Five levelling feet carry most of the weight of a 115 kg catering machine with up to 70 kg of meat on it. Each foot has an M10 stem that screws upward into a frame tube, 30 mm square with 2 mm walls, and reaches up to 29 mm into it. A lock nut is then tightened against the tube's underside. This piece gives the stem its thread. The tube can be drilled through, up to 20 mm across, and nothing may stand out of its top or bottom face. On an uneven stand one foot can take half the weight, about 900 N. The frame is washed and sees fat daily. At 300 machines a year, that makes 1,500 pieces.

A thread cut in the tube's own 2 mm wall would hold little more than one turn at M10's 1.5 mm pitch. A threaded sleeve through the whole tube gives the stem up to 19 turns and passes the load into both walls.

The sleeve is turned from 304 bar, so it welds to a stainless frame and doesn't rust. It is 30 mm long, flush with both faces of the tube, and the lock nut pulls against solid metal instead of squeezing the tube flat. The outside is 15.9 mm, an easy fit in a 16 mm hole, and leaves about 3 mm of wall outside the thread. The outer edges are broken by 0.5 mm, which helps the sleeve into the second wall. The M10 thread runs right through, so it can be tapped from either end and the piece has no wrong way up.

CAD program (CadQuery, mm):

```python
"""Foot bush."""

import cadquery as cq

BOX = 30
FOOT_BUSH_D = 16

r = FOOT_BUSH_D / 2 - 0.05

# half section of (radius, z), revolved about z
result = (
    cq.Workplane("XZ")
    .polyline([(5, 0), (r - 0.5, 0), (r, 0.5), (r, BOX - 0.5), (r - 0.5, BOX), (5, BOX)])
    .close()
    .revolve(360, (0, 0, 0), (0, 1, 0))
)
```
